- Side wall of a wide wooden drawer; it is also what the drawer slides on.
- Datum: the case front, and the running face under the drawer. The opening is 125 high. From the drawer's inside to the edge of the opening there are 13 mm.
- The drawer front has an upright tongue at each end, 5 thick and 5 long, lying 8 to 13 behind the case front. The front leaves room for the side from 2 behind the case front.
- The drawer back has the same tongue, 391 to 396 behind the case front.
- The bottom is a 6 mm board with its underside 8 above the running face. It reaches 4.8 into the side.
- Closing stops wait 402 behind the case front.
- The drawer weighs 14 kg loaded, moves 282 mm, and may need a pull of 100 N near the end.
- 1,200 a year, half for each hand.

This piece rubs on wood for decades, so it is beech, left bare and waxed. It is 400 long, from the front's recess to the stops, and 123 high, which leaves 2 mm under the rail above. At 12 thick it has 1 mm of play beside it, and 7 mm of wood behind grooves 5 deep.

Across each end runs a groove 5.4 wide for the 5 mm tongue. The 5.8 mm of wood beyond it hooks the front on, so a pull doesn't rest on glue alone. Half of 100 N shears 5.8 × 123 mm, which is under 0.1 MPa. The bottom's groove is 6.2 high and runs the full length, so it needs no stopped cuts.

Both ends are alike. Turned end for end, the right side becomes the left, and a single part covers all 1,200.

CAD program (CadQuery, mm):

```python
"""Drawer side. X = 0 is the middle of its length, 202 behind the case front; Y = 0 is its inner face and Z = 0 the running face."""

import cadquery as cq

PLY = 6
PLAY = 0.2
OPENING_H = 125
FRONT_T = 13
DRAWER_H, DRAWER_L, DRAWER_T = OPENING_H - 2, 400, 12
JOINT_Y, TONGUE, BOTTOM_Z = 2, 5, 8  # lock joints and grooves
MID_X = (True, False, False)
HANDS = (-1, 1)

LUG = FRONT_T - TONGUE - JOINT_Y  # the slot for the wood of a side that stands beyond its lock groove

lock_grooves = (
    cq.Workplane("XY")
    .pushPoints([(end * (DRAWER_L / 2 - LUG - TONGUE / 2), 0) for end in HANDS])
    .box(TONGUE + 2 * PLAY, TONGUE, DRAWER_H, centered=MID_X)
)

bottom_groove = (
    cq.Workplane("XY", origin=(0, 0, BOTTOM_Z))
    .box(DRAWER_L, TONGUE, PLY + PLAY, centered=MID_X)
)

result = (
    cq.Workplane("XY")
    .box(DRAWER_L, DRAWER_T, DRAWER_H, centered=MID_X)
    .cut(lock_grooves)
    .cut(bottom_groove)
)
```
